Duct and frame of a starboard thruster, under water; five a year. Datum: the motor's seat on the axis, lengths aft, "up" toward the hull.

- Motor: 32 mm flange on the seat, four M3 threads at 12 mm radius, 45 degrees to up. A 13 mm collar turns ahead of the seat.
- Nose cone: 42 mm, 10 mm ahead, on two of those threads.
- Propeller: 76 mm, blades at 34 mm; its 42 mm hub turns from 20 mm.
- Outlet guard: at 50 mm, M3 screws 47 mm to each side.
- Bracket: 53 mm up, centred at 28 mm; four M4 screws, 26 mm across by 34 mm along.
- Lead: 6 mm, already on the motor; leaves at 14 mm, 45 degrees from up toward starboard. Its clamp has M3 screws 8 mm to each side, 54 mm out.
- Side knock: 250 N at the seat.
- Inlet slots: 4 mm at most.

Duct, hub, arms and inlet guard in one piece would need a complicated mould, so at five a year it is sintered in PA12, axis upright for round bores.

The throat is 79 mm, 1.5 mm clear of the blade tips. A flared inlet with a rounded lip leads water in from a 95 mm outside. Four arms, 13 x 4 mm, hold the 42 mm hub, and three rings leave slots of 3.7 mm at most.

The motor drops into a 32.5 mm bore, with 5.5 mm of floor under the screw heads and a 15 mm hole for the collar.

The knock acts 53 mm below the bracket's pad: 13 N m across 26 mm loads two M4 inserts with 255 N each. They sit in bores 9 mm deep.

The lead's slot runs 4 mm further aft, so the lead can slant through while the motor goes in. Outside, a lug with a ribbed half-groove takes the clamp.

CAD program (CadQuery, mm):

```python
"""Starboard nozzle, drawn from the motor's seat: x to starboard, y up toward the hull, z aft."""

import math
import cadquery as cq

SIDES = (1, -1)  # the two of a pair; as a thruster's side, 1 is port and -1 starboard
CLEAR = {3: 3.4, 4: 4.5, 5: 5.5, 8: 8.5}  # holes that screws pass through
EDGE = 0.4  # lead-in chamfers
PRINT_PLAY = 0.5  # on the diameter, where a printed piece slips over or into another
HUB_D = 42
HUB_FRONT = -10
HUB_BACK = 7
NOZZLE_R, THROAT_R, NOZZLE_FRONT, NOZZLE_BACK, NOZZLE_LIP = 47.5, 39.5, -9, 50, 2.5
ARMS, ARM_CHORD, ARM_T, ARM_Z = 4, 14, 4, 0
GUARD_RINGS = 3
GUARD_GAP = 3.7
GUARD_BAR = 1.4
GUARD_L = 6
GUARD_EAR_X = 47
GUARD_EAR_W = 8
GUARD_BOSS_L = 14
PAD_W, PAD_L, PAD_TOP, PAD_Z, PAD_SCREWS = 36, 44, 53, 28, (26, 34)
INSERTS = {3: (4, 6), 4: (5, 8)}  # diameter, length
LEAD_D, LEAD_Z = 6, 14  # PUR cable 3 x 0.75 mm2; it leaves sideways, behind an arm
LEAD_WAY, LEAD_SLANT = 7, 4  # its slot in the ring runs on aft, for the lead to slant through while the motor goes in
CLAMP_R = 54
CLAMP_W = 26
CLAMP_L = 12
CLAMP_CORNER = 3
CLAMP_LUG_T = 10
CLAMP_SCREW_X = 8
CLAMP_RIB, CLAMP_RIB_W, CLAMP_RIB_PITCH = 0.5, 2, 6  # two ribs press into the sheath all round when the clamp is shut
BASE_D = 32
BASE_SCREW_R = 12
BASE_SCREW_IN = 4.5
BASE_SCREW_L = 10
COLLAR_ROOM = 15
HEAD_ROOM = 6.2
BASE_SCREW_SEAT = BASE_SCREW_IN - BASE_SCREW_L
BRACKET_CORNER = 5


def polar(radius, degrees):
    return radius * math.cos(math.radians(degrees)), radius * math.sin(math.radians(degrees))


def corners(size, at=(0, 0)):
    return [(at[0] + i * size[0] / 2, at[1] + j * size[1] / 2) for i in SIDES for j in SIDES]


GUARD_RADII = [HUB_D / 2 + k * (GUARD_GAP + GUARD_BAR) - GUARD_BAR / 2 for k in range(1, GUARD_RINGS + 1)]
BASE_SCREWS = [polar(BASE_SCREW_R, a) for a in (45, 225)]
NOSE_SCREWS = [polar(BASE_SCREW_R, a) for a in (135, 315)]
CLAMP_SCREWS = [(s * CLAMP_SCREW_X, CLAMP_R) for s in SIDES]
GUARD_SCREWS = [(s * GUARD_EAR_X, 0) for s in SIDES]


def lead_way(side):
    """Within a thruster: y runs along the lead, out through the upper outboard quarter."""
    return cq.Location((0, 0, LEAD_Z), (0, 0, 1), side * 180 / ARMS)


def guard_ears(length):
    ears = (
        cq.Workplane("XY", origin=(0, 0, NOZZLE_BACK))
        .slot2D(2 * GUARD_EAR_X + GUARD_EAR_W, GUARD_EAR_W)
        .extrude(-length)
    )
    return ears.cut(cq.Workplane("XY").circle(THROAT_R + 1.5).extrude(2 * NOZZLE_BACK))


def lead_bed():
    """The room for the lead in its clamp, along y, with two ribs that bite into the sheath."""
    bed = cq.Workplane("XZ", origin=(0, CLAMP_R, 0)).circle(LEAD_D / 2).extrude(CLAMP_L, both=True)
    for s in SIDES:
        rib = (
            cq.Workplane("XZ", origin=(0, CLAMP_R + s * CLAMP_RIB_PITCH / 2, 0))
            .circle(LEAD_D)
            .circle(LEAD_D / 2 - CLAMP_RIB)
            .extrude(CLAMP_RIB_W / 2, both=True)
        )
        bed = bed.cut(rib)
    return bed


side = -1

lead, bed = lead_way(side), lead_bed()
lip_z = NOZZLE_FRONT + NOZZLE_LIP
pad_face = cq.Plane(origin=(0, PAD_TOP, PAD_Z), xDir=(1, 0, 0), normal=(0, 1, 0))

nozzle = (
    cq.Workplane(pad_face)
    .rect(PAD_W, PAD_L)
    .extrude(THROAT_R - 5 - PAD_TOP)
    .edges("|Y")
    .fillet(BRACKET_CORNER)
    .cut(cq.Workplane("XY").cylinder(4 * PAD_L, NOZZLE_R - 2 * NOZZLE_LIP - 1))
)

# foil section: round lip, flared inlet, straight throat, thin trailing edge
lip_x = NOZZLE_R - NOZZLE_LIP
lip_mid, lip_end = [(lip_x + x, lip_z + z) for x, z in (polar(NOZZLE_LIP, -75), polar(NOZZLE_LIP, -150))]
# the outside is an arc that leaves the lip parallel to the axis
back_in, back_l = NOZZLE_R - THROAT_R - NOZZLE_LIP, NOZZLE_BACK - lip_z
back_r = (back_in**2 + back_l**2) / (2 * back_in)
back_x, back_z = polar(back_r, math.degrees(math.atan2(back_in, back_l)))
foil = (
    cq.Workplane("XZ")
    .moveTo(NOZZLE_R, lip_z)
    .threePointArc(lip_mid, lip_end)
    .tangentArcPoint((THROAT_R, ARM_Z + 5), relative=False)
    .lineTo(THROAT_R, NOZZLE_BACK - 8)
    .lineTo(THROAT_R + 0.5, NOZZLE_BACK)
    .lineTo(THROAT_R + NOZZLE_LIP, NOZZLE_BACK)
    .threePointArc((NOZZLE_R - back_r + back_x, lip_z + back_z), (NOZZLE_R, lip_z))
    .close()
    .revolve(360, (0, 0, 0), (0, 1, 0))
)
nozzle = nozzle.union(foil)

hub = cq.Workplane("XY", origin=(0, 0, HUB_FRONT)).circle(HUB_D / 2).extrude(HUB_BACK - HUB_FRONT)
nozzle = nozzle.union(hub)

arm = (
    cq.Workplane("YZ", origin=(HUB_D / 2 - 1, 0, ARM_Z))
    .ellipse(ARM_T / 2, ARM_CHORD / 2 - 0.5)
    .extrude(NOZZLE_R - NOZZLE_LIP - HUB_D / 2)
)
for k in range(ARMS):
    nozzle = nozzle.union(arm.rotate((0, 0, 0), (0, 0, 1), (k + 0.5) * 360 / ARMS))

# guard rings in the inlet
rings = (
    cq.Workplane("XZ")
    .pushPoints([(radius, ARM_Z) for radius in GUARD_RADII])
    .slot2D(GUARD_L + 1, GUARD_BAR, 90)
    .revolve(360, (0, 0, 0), (0, 1, 0))
)
nozzle = nozzle.union(rings)

# bosses for the outlet guard
nozzle = (
    nozzle.union(guard_ears(GUARD_BOSS_L))
    .copyWorkplane(cq.Workplane("XY", origin=(0, 0, NOZZLE_BACK)))
    .pushPoints(GUARD_SCREWS)
    .hole(INSERTS[3][0], INSERTS[3][1] + 1.5)
)

# seat of the motor base, and room for the collar
hub_back = cq.Workplane("XY", origin=(0, 0, HUB_BACK))
nozzle = (
    nozzle.copyWorkplane(hub_back)
    .hole(BASE_D + PRINT_PLAY, HUB_BACK)
    .cut(cq.Solid.makeCone(BASE_D / 2, BASE_D / 2 + 2 * EDGE, 2 * EDGE, cq.Vector(0, 0, HUB_BACK - 2 * EDGE)))
    .copyWorkplane(hub_back)
    .hole(COLLAR_ROOM)
    .copyWorkplane(hub_back)
    .pushPoints(NOSE_SCREWS + BASE_SCREWS)
    .hole(CLEAR[3])
)
heads = (
    cq.Workplane("XY", origin=(0, 0, HUB_FRONT))
    .pushPoints(BASE_SCREWS)
    .circle(HEAD_ROOM / 2)
    .extrude(BASE_SCREW_SEAT - HUB_FRONT)
)
nozzle = nozzle.cut(heads)

# lug for the lead's clamp
lug = (
    cq.Workplane("XY", origin=(0, THROAT_R + 1, -CLAMP_LUG_T))
    .box(CLAMP_W, CLAMP_R + CLAMP_L / 2 - THROAT_R - 1, CLAMP_LUG_T, centered=(True, False, False))
    .edges("|Z")
    .fillet(CLAMP_CORNER)
)
nozzle = nozzle.union(lug.val().moved(lead))

# the lead's slot in the ring
slot = (
    cq.Workplane("XZ", origin=(0, CLAMP_R - CLAMP_L / 2, LEAD_SLANT / 2))
    .slot2D(LEAD_SLANT + LEAD_WAY, LEAD_WAY, 90)
    .extrude(CLAMP_L)
)
nozzle = nozzle.cut(slot.val().moved(lead)).cut(bed.val().moved(lead))

nozzle = (
    nozzle.copyWorkplane(cq.Workplane(cq.Plane(lead)))
    .pushPoints(CLAMP_SCREWS)
    .hole(INSERTS[3][0], INSERTS[3][1] + 1.5)
    .copyWorkplane(cq.Workplane(pad_face))
    .pushPoints(corners(PAD_SCREWS))
    .hole(INSERTS[4][0], INSERTS[4][1] + 1)
)

result = nozzle
```
